Two clamp rings slide together as one carriage, and four long ties hold them apart and in step. Please design the tie.

Datum is the seat in the first ring, on the tie's axis. The seat in the second ring faces it, nominally 630 mm away. Welding makes this distance vary by a few millimetres, so a loose packer, 1 to 10 mm thick and 5 mm as a rule, goes in at one end. Each seat lies at the bottom of a 50.4 mm hole, 10 mm deep. A 24 mm clear hole runs on through the ring from its middle, 95 mm long and ending in a 42 mm recess, and a long tool can reach in from the far side.

At full push the rings pull apart with 62 kN. Count on the ties alone, 15.4 kN each. They must also keep the rings parallel. Wet and sandy. 120 a year.

The seats can be reached from outside the rings, so a plain bar with a tapped hole in each end is enough. It needs no flanges and no welding.

The bar is 50 mm, which fills the 50.4 mm holes and centres itself. At the packer's end it enters only 5 mm as a rule, and behind a 10 mm packer not at all; there it must be held in line while its screw is tightened. It bears on a wide shoulder around the 24 mm hole, and that is what keeps the rings parallel once the screws are tight. The pull hardly matters: 15.4 kN on an M20 screw of 245 mm² is 63 MPa.

The length is 625 mm, the 630 mm between the seats less the usual 5 mm packer. A thicker or thinner packer then takes up the error either way.

The threads are M20, 45 mm deep in holes drilled to 55 mm. An M20x130 screw on a 3 mm washer reaches 32 mm into the bar, or 22 mm behind a 10 mm packer, so it never bottoms, whichever packer is used. I take bright C45 bar, as rolled bar can be too thick for the holes, saw it, face both ends square in the lathe so that they bear all round, tap them and zinc-plate it.

CAD program (OpenSCAD, mm):

```openscad
// Front tie.

$fn = 96;

PLATE = 10;
SHIM_T = 5;
RING_W = 140;
RING_Y = [265, 1015]; // middles
SPAN = RING_W - 2 * PLATE; // between the cheeks
TIE_D = 50;
TAP_M20 = [17.5, 55, 45]; // drill, its depth, depth of thread
FRONT_TIE_L = RING_Y[1] - RING_Y[0] - SPAN - SHIM_T;

drill = TAP_M20[0];
drill_depth = TAP_M20[1];
thread_depth = TAP_M20[2];

eps = 0.01;

// Tapped hole, up from z = 0
module tapped_hole() {
    translate([0, 0, -eps]) {
        cylinder(d = drill, h = drill_depth + eps);
        cylinder(d = 20, h = thread_depth + eps);
    }
}

difference() {
    cylinder(d = TIE_D, h = FRONT_TIE_L);
    translate([0, 0, FRONT_TIE_L]) mirror([0, 0, 1]) tapped_hole();
    tapped_hole();
}
```
